An in-line surge protector needs its ratings, its warnings and the words IN and OUT on the outside. Each word must stand right at its own socket, because a unit fitted the wrong way round protects badly.

The place for all this is one face of an anodised aluminium case, 80 mm long and 25 mm wide. The two long edges are rounded to 2.5 mm; the short edges end at flat plates, which must stay free so that they can be taken off. The sockets are at the two short ends.

The unit is handled during fitting, rubs against cables, and then stays in a dry cabinet between -40 and +80 °C. It lies in a tight duct, so add next to nothing to its height. Quantity: 50,000 a year.

A printed self-adhesive label does this with one flat part. Polyester film stands the rubbing and the temperatures better than paper, and at 0.1 mm it hardly adds to the height.

IN and OUT belong at opposite ends, so the label runs nearly the full length: 79.5 mm, which leaves 0.25 mm to each end plate. The flat between the rounded edges is 25 - 2 x 2.5 = 20 mm wide, and I use all of it for text. That leaves no margin sideways, so the label should be placed against a stop; an edge that strays onto the curve would tend to lift.

The corners are rounded to 1.2 mm, because a sharp corner is the first to peel when a cable drags over it. A steel-rule die cuts the outline from the printed roll.

The model, in FreeCAD:

```python
"""Label."""

import FreeCAD as App
import Part
from FreeCAD import Vector

LABEL_L, LABEL_W, LABEL_T, LABEL_R = 79.5, 20, 0.1, 1.2

label = Part.makeBox(LABEL_L, LABEL_W, LABEL_T, Vector(-LABEL_L / 2, -LABEL_W / 2, 0))
corners = [e for e in label.Edges if abs(e.Vertexes[0].Z - e.Vertexes[1].Z) > LABEL_T / 2]
label = label.makeFillet(LABEL_R, corners)

result = label
Part.show(result)
```
